We need a rim for the top of a welded steel box that keeps valves and electronics dry 30 m down. The lid and its 3 mm rubber gasket will copy your outline and hole pattern.

Inside, the box is 520 × 230 mm, and that opening must stay free so the valves can go in. The end walls are 8 mm thick, the side walls 5 mm, and your piece is welded on their top edges. Water presses the lid down with 3 bar. If oil leaks inside, a relief valve opens at 0.5 bar, so the lid must also hold that from within.

Four screws with 13 mm heads stand lower down, 304 mm either side of the centre, and a key has to reach them from above. 60 boxes a year.

Outside pressure closes this joint by itself, so the screws mainly squeeze the gasket. The 0.5 bar from within adds 0.05 × 520 × 230 = 6 kN, or 330 N for each of 18 screws.

I cut a 576 × 288 mm ring from 10 mm S355. That leaves a sealing face 28 to 29 mm wide, and its ends stop 9.5 mm short of the heads below. The M6 holes are 93 mm apart along the box and 90 across, 9 mm in from the edge. That puts them outside the walls, so a thread may run right through the ring without opening a way into the dry room.

Ten millimetres gives M6 well over a diameter of thread. The laser cuts the blank; the threads are tapped once the box is welded, so that weld pull does not shift them.

CAD program (build123d, mm):

```python
"""Box flange."""

from build123d import *

LUG = 10
BOX = (520, 230, 100)
BOX_RIM, BOX_PITCH = (576, 288), (93, 90)
BOX_SCREWS = [(i * BOX_PITCH[0], (j - 1.5) * BOX_PITCH[1]) for i in range(-3, 4) for j in range(4) if abs(i) == 3 or j in (0, 3)]
hole = 6
t = LUG
opening = True

with BuildPart() as rim:
    with BuildSketch():
        RectangleRounded(*BOX_RIM, 9)
        if opening:
            RectangleRounded(*BOX[:2], 5, mode=Mode.SUBTRACT)
        with Locations(BOX_SCREWS):
            Circle(hole / 2, mode=Mode.SUBTRACT)
    extrude(amount=t)

result = rim.part
```
